The fixed core of a drone's outrunner motor stands on a mount with a 32 mm pilot hole and four M4 screws at ±16 and ±26.5 mm; heights are from that mount's face. It carries two 15 × 28 × 7 mm bearings, with their lower faces at 7 and 42 mm, and a stator with a 60 mm bore from 29 to 49 mm, whose windings reach 3 mm below it, while a rotor ring 105 mm across turns round it from 27 mm up. Lift of 177 N pulls the shaft up through the lower bearing, torque peaks at 10 N m, and cooling air mixed with spray has to rise past and through the stator, and three 5 mm phase wires come up to the windings at the front (+x), 41.5 mm from the axis and 9 mm apart sideways; 800 a year.

Bearings and stator must share one axis, or the air gap varies, so the base is turned from 6061 bar. The bearing seats are 27.98 mm, a light press. A 25 mm bore between them leaves two shoulders, and the lower bearing pushes up against its own with the lift.

From below come a 31.94 mm pilot, a 70 mm foot 8 mm thick with the M4 threads, a 38 mm waist and a 104 mm disc 4 mm thick. The waist leaves room for the air to come in. The disc clears the windings by 1 mm. It guards them only in part, since its vents leave about two thirds of the ring below them open: spray comes in with the air, and the windings must be sealed with resin.

The stator is glued on a 59.96 mm seat. Over 20 mm of height, 10 N m shears the glue at only about 0.1 MPa. Six curved vents in the disc feed air to the windings, the front one with the phase wires in it, and six more run up between bearing and stator seats, leaving walls of 4 and 3 mm. The disc's rim has 24 shallow notches.

CAD program (build123d, mm):

```python
"""Motor base. The mount's face lies at z = 24, and z runs up from it to the rotor."""

from build123d import *

LEAD_IN = 0.4
PITCH = {3: 0.5, 4: 0.7, 5: 0.8, 6: 1.0}
MOUNT_TOP = 24
MOTOR_SCREWS = [(x, y) for x in (-16, 16) for y in (-26.5, 26.5)]
PILOT_D = 32
STATOR_BORE = 60
STACK_Z = 53
STACK_H = 20
BEARING = (15, 28, 7)  # 6902
BEARING_ZS = (31, 66)
GLUE = 0.04
FOOT_D, FOOT_Z, WAIST_D, DISH_Z0, DISH_Z1, DISH_D = 70, 32, 38, 45, 49, 104
BASE_BORE, SEAT_R = 25, (BEARING[1] - 0.02) / 2  # N7
BASE_OUTSIDE = [(PILOT_D / 2 - 0.03 - LEAD_IN, MOUNT_TOP - 2), (PILOT_D / 2 - 0.03, MOUNT_TOP - 2 + LEAD_IN),
                (PILOT_D / 2 - 0.03, MOUNT_TOP), (FOOT_D / 2, MOUNT_TOP), (FOOT_D / 2, FOOT_Z), (WAIST_D / 2, FOOT_Z),
                (WAIST_D / 2, DISH_Z0), (DISH_D / 2, DISH_Z0), (DISH_D / 2, DISH_Z1), (STATOR_BORE / 2 + 2, DISH_Z1), (STATOR_BORE / 2 + 2, STACK_Z),
                ((STATOR_BORE - GLUE) / 2, STACK_Z), ((STATOR_BORE - GLUE) / 2, STACK_Z + STACK_H - 0.5), (STATOR_BORE / 2 - 0.5, STACK_Z + STACK_H)]
BASE_UPPER_SEAT = [(SEAT_R + 0.5, STACK_Z + STACK_H), (SEAT_R, STACK_Z + STACK_H - 0.5), (SEAT_R, BEARING_ZS[1]), (BASE_BORE / 2, BEARING_ZS[1])]
BASE_LOWER_SEAT = [(SEAT_R + 0.5, MOUNT_TOP - 2), (SEAT_R, MOUNT_TOP - 1.5), (SEAT_R, BEARING_ZS[0] + BEARING[2]), (BASE_BORE / 2, BEARING_ZS[0] + BEARING[2])]
VENT_R, VENT_W, VENT_ARC, VENTS = 41.5, 10, 34, 6
CORE_R, CORE_W, CORE_ARC, CORE_Z = 22.5, 9, 28, DISH_Z0 - 0.5  # air ways through the stator's seat
NOTCHES, NOTCH_D, NOTCH_R = 24, 7, 54
DOWN = (Align.CENTER, Align.CENTER, Align.MAX)
UP = (Align.CENTER, Align.CENTER, Align.MIN)
Z = Vector(0, 0, 1)


def at(point, way=Z):
    """A place on a face that looks along way: a hole goes in there, a screw's head lies there."""
    return Location(Plane(origin=Vector(point), z_dir=Vector(way)))


def rounded(corners):
    """An outline through (x, y) or (x, y, corner radius)."""
    with BuildSketch() as outline:
        points = [c[:2] for c in corners]
        turn = sum(a[0] * b[1] - a[1] * b[0] for a, b in zip(points, points[1:] + points[:1]))
        Polygon(*(points if turn > 0 else points[::-1]), align=None)
        for c in corners:
            if len(c) > 2 and c[2]:
                fillet(outline.vertices().sort_by_distance((c[0], c[1], 0))[0], c[2])
    return outline.sketch


def drill(places, d, depth):
    with Locations(*places):
        Cylinder(d / 2, depth, align=DOWN, mode=Mode.SUBTRACT)


def tap(places, d, depth, blind=True):
    """A tapped hole; a blind one is drilled three pitches deeper."""
    drill(places, d, depth)
    if blind:
        drill(places, d - PITCH[d], depth + 3 * PITCH[d])


def turned(profile):
    """A solid of revolution about z from (radius, z)."""
    with BuildPart() as piece:
        revolve(Plane.XZ * rounded(profile), Axis.Z)
    return piece.part


def kidneys(radius, width, arc):
    with BuildSketch() as slots:
        for k in range(VENTS):
            with BuildLine(mode=Mode.PRIVATE):
                middle = CenterArc((0, 0), radius, 360 / VENTS * k - arc / 2, arc)
            SlotArc(middle, width)
    return slots.sketch


vents, cores = kidneys(VENT_R, VENT_W, VENT_ARC), kidneys(CORE_R, CORE_W, CORE_ARC)
with BuildPart() as base:
    add(turned(BASE_OUTSIDE + BASE_UPPER_SEAT + BASE_LOWER_SEAT[::-1]))
    extrude(Plane.XY.offset(DISH_Z0) * vents, DISH_Z1 - DISH_Z0, dir=Z, mode=Mode.SUBTRACT)
    extrude(Plane.XY.offset(CORE_Z) * cores, STACK_Z + STACK_H - CORE_Z, dir=Z, mode=Mode.SUBTRACT)
    with Locations((0, 0, DISH_Z0)):
        with PolarLocations(NOTCH_R, NOTCHES):
            Cylinder(NOTCH_D / 2, DISH_Z1 - DISH_Z0, align=UP, mode=Mode.SUBTRACT)
    tap([at((x, y, MOUNT_TOP), -Z) for x, y in MOTOR_SCREWS], 4, FOOT_Z - MOUNT_TOP, blind=False)

result = base.part
```
